Radio noise from a Wi-Fi router's own transmitters must be kept off its optical receiver. Screen the board area x ±11, y 23 to 53 mm, measured from the fibre's axis and the rear panel; heights are from the board's top.

The optical module stands inside. Its housing is 9.4 mm high, and a 5.6 mm round neck enters from the rear on an axis 5.9 mm up. Tracks must leave at the far end. The fibre socket ends at y 21, and the case's cover is 20.8 mm up. The board is 1.6 mm thick and has six plated ground holes, 1.5 mm wide, at x ±11.9 and y 23.6, 38 and 52.4. It is soldered by a wave from below. No outside load. Yearly need: 200,000.

A metal box tied to ground does this, and a progressive die makes it quickly from 0.2 mm DC01 steel, tinned so that it solders.

The can measures 24 x 32 x 11 mm. That clears the housing's top by 1.4 mm and the fibre socket by 1 mm. The four walls fold down from the top and stop 1 mm short of each corner, which gives the bends relief without drawing the metal.

Both end walls have an 8 mm gap in the middle: one passes the neck with 1.2 mm to spare each side, the other lets the tracks out. The top has a 2 mm hole.

Three tabs on each long wall, 1.2 mm wide and 2.6 mm long, drop into the ground holes. They stand 1 mm out below the board, where the solder wave wets them.

CAD program (CadQuery, mm):

```python
"""Shield can. The origin lies on the board's top, under the fibre's axis and 38 mm in front of the rear panel; y runs away from the panel."""

import cadquery as cq

CAN = (24, 32, 11)
CAN_T = 0.2
CAN_R = 0.3
CAN_RELIEF = 1
CAN_GAP = 8
CAN_HOLE = 2
CAN_TAB = (1.2, 2.6)  # width and length
CAN_TABS = [k * (CAN[1] / 2 - CAN_RELIEF - CAN_TAB[0] / 2) for k in (-1, 0, 1)]
LEGS = {  # metal legs, soldered to ground in plated holes: the hole's width, and the places
    "can": (1.5, [(s * (CAN[0] - CAN_T) / 2, y) for s in (-1, 1) for y in CAN_TABS]),
}
UP = (True, True, False)

wide, long, high = CAN

# roof with the two long walls
sides = (
    cq.Workplane("XY")
    .box(wide, long - 2 * CAN_RELIEF, high, centered=UP)
    .edges("|Y and >Z")
    .fillet(CAN_R + CAN_T)
    .cut(
        cq.Workplane("XY")
        .box(wide - 2 * CAN_T, long - 2 * CAN_RELIEF, high - CAN_T, centered=UP)
        .edges("|Y and >Z")
        .fillet(CAN_R)
    )
)

# roof with the two short walls
ends = (
    cq.Workplane("XY")
    .box(wide - 2 * CAN_RELIEF, long, high, centered=UP)
    .edges("|X and >Z")
    .fillet(CAN_R + CAN_T)
    .cut(
        cq.Workplane("XY")
        .box(wide - 2 * CAN_RELIEF, long - 2 * CAN_T, high - CAN_T, centered=UP)
        .edges("|X and >Z")
        .fillet(CAN_R)
    )
)

tabs = (
    cq.Workplane("XY", origin=(0, 0, -CAN_TAB[1]))
    .pushPoints(LEGS["can"][1])
    .box(CAN_T, *CAN_TAB, centered=UP)
)

# gaps for the optical module's neck and for tracks
gaps = (
    cq.Workplane("XY")
    .pushPoints([(0, -long / 2), (0, long / 2)])
    .box(CAN_GAP, 2 * CAN_RELIEF, high, centered=UP)
)

hole = cq.Workplane("XY").circle(CAN_HOLE / 2).extrude(high)

result = sides.union(ends).union(tabs).cut(gaps).cut(hole)
```
